- Job: close either end of a small hinge, so that its nylon parts can't slide off the pin.
- Datum: the shoulder of the pin's 2.5 mm journal, where the washer is clamped. A 1 mm stud stands at least 1.9 mm out of it and takes an M1 nut, 0.8 mm thick and 2.5 mm across flats. The stud's thread ends 0.85 mm from the shoulder.
- At one end a barrel with a 2.53 mm bore and a spot face 5 mm across turns slowly against the washer; at the other the washer lies on a flat arm.
- Axial load about 0.16 N.
- The robot hangs by weak adhesive and may weigh 25 g in all, so tenths of a gram count.
- Wet indoor use; forty washers a year, eight to a robot.

Mass picks the material. At 4.6 mm across and 0.9 mm thick, an aluminium washer weighs 0.04 g against 0.11 g in steel, which saves about 0.6 g over the eight in a robot. It is turned, drilled and parted from 6061 rod in one set-up, then anodised, which gives the nylon a hard face to turn on and protects the metal from water.

A diameter of 4.6 mm leaves 0.2 mm all round in the spot face and overlaps the barrel by 1 mm beyond its bore. The 1.2 mm hole passes the stud but still lets the journal's shoulder bear. With the nut on, 0.9 + 0.8 = 1.7 mm of the 1.9 mm stud is used, so the nut has its full thread. At 0.9 mm the washer also covers the 0.85 mm of stud that has no thread, so the nut clamps it before the thread ends; a washer under 0.85 mm would stay loose. The outer edge on the nut's side has a 0.2 mm chamfer.

The model, in CadQuery:

```python
"""Pivot washer."""

import cadquery as cq

LEAD_IN = 0.2  # chamfer on the outer edge, on the nut's side
WASHER_D, WASHER_THICK, WASHER_BORE = 4.6, 0.9, 1.2

result = (
    cq.Workplane("XY")
    .circle(WASHER_D / 2)
    .extrude(WASHER_THICK)
    .faces(">Z")
    .edges()
    .chamfer(LEAD_IN)
    .faces(">Z")
    .workplane()
    .hole(WASHER_BORE)
)
```
